This part sets the lowest position of a wafer robot's lift. The carriage slides on two fixed upright rods of 16 mm, and one stop stands round the foot of each.

From the top of the base plate upward: the stop, then a polyurethane buffer washer (15.5 x 26 x 3 mm) that grips the rod, then the end of the carriage's ball bush. At the bottom of the stroke the bush's end must be 42 mm above the plate. The bolt heads under the lift nut then pass 1.6 mm over a pulley, so the carriage may not settle much lower.

The drive can push down with 480 N at peak. The moving parts and their load weigh roughly 10 kg, another 100 N. Assume that one stop takes it all: 580 N.

It goes over the rod from above during assembly and is never adjusted. The air is clean and dry. Two per robot make 800 a year.

42 mm less the 3 mm buffer leaves 39 mm, and that length is the only size here that needs care. If the two stops differed, one buffer would take the landing first and the carriage would be pushed off square.

The stop is a plain sleeve, turned from 6061-T6 bar and faced to length. Its bore is 16.2 mm, which leaves 0.1 mm all round, so it drops over the rod freely. The outside is 26 mm, the same as the buffer's, so the soft washer is backed out to its rim.

Those diameters give 325 mm² of section. The worst load makes 580 / 325 = 1.8 MPa, so aluminium is ample and steel would only add weight.

It has no fastening. The plate carries it, the rod keeps it in place sideways, and the buffer's grip on the rod shuts it in from above.

The part in build123d (millimetres):

```python
"""Stop sleeve."""

from build123d import *

BASE_T = 12
ROD_D = 16
BUSH_L = 70
BUSH_FLANGE_T = 6
BUFFER_D, BUFFER_T = 26, 3
CARRIAGE_Z = 97
CARRIAGE_T = 21
CARRIAGE_TOP = CARRIAGE_Z + CARRIAGE_T
BUSH_Z = CARRIAGE_TOP + BUSH_FLANGE_T - BUSH_L


def profile(*corners):
    """Half the section of a turned piece, from (diameter, z) corners."""
    with BuildSketch(Plane.XZ) as section:
        Polygon(*[(d / 2, z) for d, z in corners], align=None)
    return section.sketch


bore_d = ROD_D + 0.2
outer_d = BUFFER_D
length = BUSH_Z - BUFFER_T - BASE_T

with BuildPart() as piece:
    revolve(profile((bore_d, 0), (outer_d, 0), (outer_d, length), (bore_d, length)), Axis.Z)

result = piece.part
```
